Design the inner half of a toy dog's right foreleg, which paddles 22° about the shoulder and must survive 90 N sideways at the paw and a twist of 0.8 N m. Distances count outward from the dog's middle plane: the body's boss is bored from 22.3 to 37.1 mm, 12.3 mm across at the inner end and 12.6 mm at the mouth, with a groove of the same draft, from 24 mm outward and reaching 8.2 mm from the axis, that lets a 4 mm wide stop swing about 12° each way, and inside the leg comes a lever's sleeve, round and tapering from 7.9 mm across at 22 mm to 7.4 mm at 45 mm, with flats 5.5 mm apart at 37.4 mm and 5.3 mm at 45 mm; flats and groove's middle both point 58° up from straight back when the leg is at mid-stroke. The outer half meets this one at 48 mm, with a lip 1.3 mm high that lies 0.97 mm under the skin, and is held by a 2.3 mm screw at the shoulder, put in from outside, and by another in the paw, 47 mm ahead of the axis and 13 mm below it, put in from inside; 100,000 a year.

The sideways pull decides the shoulder. Its arm is √(47² + 13²) = 49 mm, so 90 N makes 4.4 N m. I let the leg carry that itself, on a journal 12 mm across at its tip, 12.3 mm at its root and 14.8 mm long, moulded in one with it, so the lever's thin sleeve needn't. Hollow for the sleeve, 7.7 mm there, the journal has 156 mm³ of section modulus at its root, and ABS sees 28 MPa.

A key on the journal, 4 mm wide and reaching 7.7 mm from the axis, runs in the boss's groove. A twist of 0.8 N m then ends as roughly 115 N on the groove's flank, spread over 12.6 mm of length.

The bore is round as far as the hub and then has two flats, 5.6 mm apart where they begin and 5.4 mm at their end, by which the lever turns the leg. The rest is a 2 mm shell. A rebate takes the outer half's lip, and the paw screw's head sinks into a well on the inner side, out of sight.

CAD program (build123d, mm):

```python
"""Right leg inner."""

import math
from collections import namedtuple
from functools import cache
from build123d import *

Skin = namedtuple("Skin", "rows ends full sideways", defaults=(False,))
LEG_OUT, LEG_WALL = 48, 2  # the plane in which a foreleg's halves meet, and their wall
LEG = Skin(((-63, 47, -51, 45, 7, 0, -LEG_OUT, -0.1), (-67, 35, -47, 27, 8.5, 0, -LEG_OUT, -0.1), (-78, 28, -67, 16, 8.5, 0, -LEG_OUT, -0.1),
            (-91, 27, -86, 10, 9.5, 0, -LEG_OUT), (-105, 36, -102, 9, 13, 0, -LEG_OUT, 0.2), (-118, 31, -115, 17, 9.5, 0, -LEG_OUT, 0.2)), (1, 1), (2.3, 2.3))
DRAFT = 0.6
LIP = 1.3
REBATE_IN = 0.87
CLEAR = 2.5
WELL = 4.8
TUBE = 7.0
FLOOR = 2.0
GUIDE = 0.5
SHOULDER, SHOULDER_OUT = (-58, 36), 37.4  # x, z of the forelegs' axis, and where their hubs begin
LEG_JOURNAL, LEG_HUB, LEG_IN = 12, 14.6, 22.3  # 90 N on a paw, 4.4 N m, bends the journal with 28 MPa; where the boss that carries it ends in the trunk
LEG_KEY = (4, 7.7, 24.5)
PAW_SCREW = (-105, 23)
MODULE = 0.5
MESH_PLAY = 0.05
LEAD_IN = 0.3
WHEEL_D = 26
AXLE = (8.5, WHEEL_D / 2)
CRAWL_PINION = 12
AXLE_GEAR = 24
CRANK_GEAR = 36
CRANK_WAY, CRANK_R, CRANK_TOP, LEVER_R, LINK_L = 15, 3.5, -25, 18.5, 73.5
SLEEVE_D = 7.4
STUB_FLATS = 5.8
STUB_END = 45


def centres(*teeth):
    return MODULE * sum(teeth) / 2 + MESH_PLAY


def polar(at, reach, angle):
    return (at[0] + reach * math.cos(math.radians(angle)), at[1] + reach * math.sin(math.radians(angle)))


def lever_angle(crank_angle):
    """Where the link puts a leg's lever, from +x toward +z."""
    dx, dz = (c - s for c, s in zip(polar(CRANK, CRANK_R, crank_angle), SHOULDER))
    far = math.hypot(dx, dz)
    return math.degrees(math.atan2(dz, dx) + math.acos((far**2 + LEVER_R**2 - LINK_L**2) / (2 * far * LEVER_R)))


LEAN = math.tan(math.radians(DRAFT))
WORM_PIN = (AXLE[0], AXLE[1] + centres(CRAWL_PINION, AXLE_GEAR))
CRANK = polar(WORM_PIN, centres(CRAWL_PINION, CRANK_GEAR), CRANK_WAY)
CRANK_ANGLES = {-1: CRANK_TOP + 90, 1: CRANK_TOP}  # by the sign of y: the cranks stand a quarter turn apart
LEVER_ANGLES = {side: lever_angle(angle) for side, angle in CRANK_ANGLES.items()}
SIDE = Plane.XZ


@cache
def row_at(skin, t):
    """The section at t (0 to 1) along a skin: middle x and z, pear, y, lean, dish, half outline in x and z, half width."""
    rows = [(*r, 0, 0, 0, 0)[:9] for r in skin.rows]
    rows = [((xa + xb) / 2, (za + zb) / 2, *form, (xa - xb) / 2, (za - zb) / 2, half) for xa, za, xb, zb, half, *form in rows]

    def past(last, before, closed):
        return [(*last[:6], 0, 0, 0), (*last[:6], *(-v for v in last[6:]))] if closed else [tuple(2 * a - b for a, b in zip(last, before))]

    rows = [*past(rows[0], rows[1], skin.ends[0])[::-1], *rows, *past(rows[-1], rows[-2], skin.ends[1])]
    k = min(max(int(t * (len(rows) - 3)), 0), len(rows) - 4)
    f = t * (len(rows) - 3) - k
    pulls = ((1 - f) ** 3, 3 * f**3 - 6 * f**2 + 4, -3 * f**3 + 3 * f**2 + 3 * f + 1, f**3)
    return [sum(p * v for p, v in zip(pulls, column)) / 6 for column in zip(*rows[k:k + 4])]


def skin_point(skin, t, turn):
    x, z, pear, y, lean, dish, hx, hz, half = row_at(skin, t)
    c, s = math.cos(math.radians(turn)), math.sin(math.radians(turn))
    power = (skin.full[0] * (1 + c) + skin.full[1] * (1 - c)) / 2
    reach = (abs(c) ** power + abs(s) ** power) ** (-1 / power)
    u, v = reach * c, reach * s
    x, y, z = x + hx * u, y + half * v * (1 - pear * u - lean * v - dish * math.exp(-5 * (u - 0.1) ** 2)), z + hz * u
    return Vector(z, -x, y) if skin.sideways else Vector(x, y, z)


@cache
def skin_ring(skin, t, count=28, step=0.002):
    """Points round the section at t, each with its outward normal."""
    turns = [90 + 360 * k / count for k in range(count)]
    points = [skin_point(skin, t, a) for a in turns]
    normals = [(skin_point(skin, t + step, a) - skin_point(skin, t - step, a)).cross(skin_point(skin, t, a + 1) - skin_point(skin, t, a - 1)).normalized() for a in turns]
    way = math.copysign(1, sum(n.dot(p - points[k - count // 2]) for k, (p, n) in enumerate(zip(points, normals))))
    return [(p, n * way) for p, n in zip(points, normals)]


def stations(skin):
    spans = len(skin.rows) - 1 + sum(skin.ends)
    first, last = (0.1 * closed / spans for closed in skin.ends)
    return [first + (1 - first - last) * k / (4 * spans) for k in range(4 * spans + 1)]


def closed_spline(points, seam=3):
    """A smooth ring through the points, in two unequal edges so that a loft can't twist."""
    count = len(points)
    way = lambda k: (points[(k + 1) % count] - points[k - 1]) * (2 / 3) - (points[(k + 2) % count] - points[k - 2]) / 12
    return Wire([Edge.make_spline([points[k % count] for k in range(a, b + 1)], [way(a) / step, way(b % count) / step], parameters=[step * k for k in range(b - a + 1)], scale=False)
                 for a, b, step in ((0, seam, 1), (seam, count, 2))])


@cache
def body(skin, wall=0.0):
    """The solid inside a skin, or inside a wall of that thickness under it."""
    rings = [[p - n * wall for p, n in skin_ring(skin, t)] for t in stations(skin)]
    for ring in (rings[0], rings[-1]):
        quarter, middle = len(ring) // 4, sum(ring, Vector()) / len(ring)
        normal = (ring[0] - ring[2 * quarter]).cross(ring[quarter] - ring[3 * quarter]).normalized()
        ring[:] = [p - normal * (p - middle).dot(normal) for p in ring]
    return Solid.make_loft([closed_spline(ring) for ring in rings])


def post(plane, at, d, root, tip):
    """A round boss, or the steel of a round well: d across at its tip, and wider toward its root by the draft."""
    way = plane.z_dir * math.copysign(1, root - tip)
    return Solid.make_cone(d / 2, d / 2 + abs(root - tip) * LEAN, abs(root - tip), Plane(plane.from_local_coords((*at, tip)), z_dir=way))


def bore(plane, at, d, start, end):
    return Solid.make_cylinder(d / 2, abs(end - start), Plane(plane.from_local_coords((*at, min(start, end))), z_dir=plane.z_dir))


def lead_in(plane, at, d, mouth, end, size=LEAD_IN):
    """The chamfer at the mouth of a hole that runs toward end."""
    way = math.copysign(1, end - mouth)
    return Solid.make_cone(d / 2 + size + 0.1, d / 2 - 0.2, size + 0.3, Plane(plane.from_local_coords((*at, mouth - way * 0.1)), z_dir=plane.z_dir * way))


def drafted(plane, face, root, tip, draft=DRAFT):
    """A rib, block or pocket with that outline at its root, which narrows toward its tip by the draft."""
    solid = Solid.extrude(Pos(0, 0, root) * face, (0, 0, tip - root))
    if draft:
        solid = solid.draft([side for side in solid.faces() if abs(side.normal_at().Z) < 0.5], Plane((0, 0, root), z_dir=(0, 0, tip - root)), draft)
    return plane.location * solid


def prism(plane, corners, root, tip, r=0.0, draft=DRAFT):
    face = Face(Wire.make_polygon(corners))
    return drafted(plane, face.fillet_2d(r, face.vertices()) if r else face, root, tip, draft)


def block(plane, x0, x1, y0, y1, root, tip, r=0.0, draft=DRAFT):
    return prism(plane, [(x0, y0), (x1, y0), (x1, y1), (x0, y1)], root, tip, r, draft)


def between(plane, start, end):
    """All that lies between two heights."""
    return block(plane, -200, 200, -200, 200, start, end, draft=0)


def screw_well(plane, at, joint, outside, floor=FLOOR):
    """The well and clearance hole of a screw that bears on a floor above the joint."""
    way = math.copysign(1, outside - joint)
    return [post(plane, at, WELL, outside, joint + way * floor), bore(plane, at, CLEAR, joint - way, joint + way * (floor + 1))]


def on(plane, at, height, angle=0, flip=False):
    """A place for a piece whose own z runs with the plane's heights, or against them."""
    return plane.location * Pos(*at, height) * Rot(0, 0, angle) * Rot(180 * flip, 0, 0)


def leg_stub(plane, grow, root, step):
    """A lever's sleeve: round as far as the step, then with the two flats by which it turns its leg."""
    half = (STUB_FLATS + grow) / 2
    return post(plane, (0, 0), SLEEVE_D + grow, root, STUB_END) & (between(plane, root, step) + block(plane, -6, 6, -half, half, root, STUB_END))


def leg_axis():
    """The left shoulder's axis, with x along its lever."""
    return Plane(on(SIDE, SHOULDER, 0, LEVER_ANGLES[-1]))


@cache
def make_left_leg_inner():
    with BuildPart() as inner:
        add(body(LEG) & between(SIDE, 20, LEG_OUT))
        wide, reach, end = LEG_KEY
        draft, tip = (45 - end) * LEAN, LEG_IN + 0.3
        add([post(SIDE, SHOULDER, LEG_HUB, 45.5, SHOULDER_OUT), post(SIDE, SHOULDER, LEG_JOURNAL, SHOULDER_OUT, tip)])
        chamfer(inner.faces().sort_by(Axis.Y)[-1].edges(), GUIDE)
        add(block(leg_axis(), 4.6, reach + draft, -wide / 2 - draft, wide / 2 + draft, 45, end, r=0.5))
        add(body(LEG, REBATE_IN) & between(SIDE, LEG_OUT - LIP, LEG_OUT + 1), mode=Mode.SUBTRACT)
        add(body(LEG, LEG_WALL) - [post(SIDE, SHOULDER, 10.6, 30, 50), post(SIDE, PAW_SCREW, TUBE, 30, 50)], mode=Mode.SUBTRACT)
        add([leg_stub(leg_axis(), 0.1, LEG_IN, SHOULDER_OUT + 0.3), lead_in(SIDE, SHOULDER, SLEEVE_D + 0.55, tip, STUB_END)], mode=Mode.SUBTRACT)
        add([bore(SIDE, SHOULDER, CLEAR, 40, 50), *screw_well(SIDE, PAW_SCREW, LEG_OUT - LIP, 30)], mode=Mode.SUBTRACT)
    return inner.part


result = mirror(make_left_leg_inner(), SIDE)
```
